Guard doors of 10 mm clear polycarbonate hang on two hinges each, and this part sits on the door's inner face behind each hinge to take its screws. The hinge leaf is 6 mm thick where the screws pass, and its two M6 holes are 40 mm apart, 30 mm from the hinge line; the door's edge is 9 mm from that line. The largest door weighs 23 kg with its centre 0.6 m from the hinges, which are 1.45 m apart, and it is opened several times a shift and wiped with cleaner. Thirty-six a year.

The door's weight pulls on each hinge with 23 x 9.81 x 0.6 / 1.45 = 93 N, which is little. The tightened screws are harder on the plastic. Two M6 screws at 3 kN each would press on it with 13.5 MPa under 18 mm washers. A single plate of 28 x 68 mm brings that down to about 3.3 MPa.

The plate is 6 mm thick, so an M6 screw gets one diameter of thread and no loose nuts are needed. Leaf, door and plate add up to 22 mm, so a screw of that length ends flush inside.

Two threads 40 mm apart match the hinge. The plate lies between 16 and 44 mm from the hinge line, clear of the door's edge. It is laser-cut from stainless steel, which stands cleaning without paint, and tumbled to take off sharp edges.

The model, in CadQuery:

```python
"""Hinge backer.

Drawn about the point midway between its threads, 30 mm from the hinge line, which runs along y. The face at z = 0 lies on the door.
"""

import cadquery as cq

BRACKET_PAIR = 20

# Tapped holes have the thread's major diameter.
result = (
    cq.Workplane("XY")
    .box(2 * 14, 2 * (BRACKET_PAIR + 14), 6, centered=(True, True, False))
    .edges("|Z")
    .fillet(4)
    .faces(">Z")
    .workplane(origin=(0, 0, 6))
    .pushPoints([(0, -BRACKET_PAIR), (0, BRACKET_PAIR)])
    .hole(6)
)
```
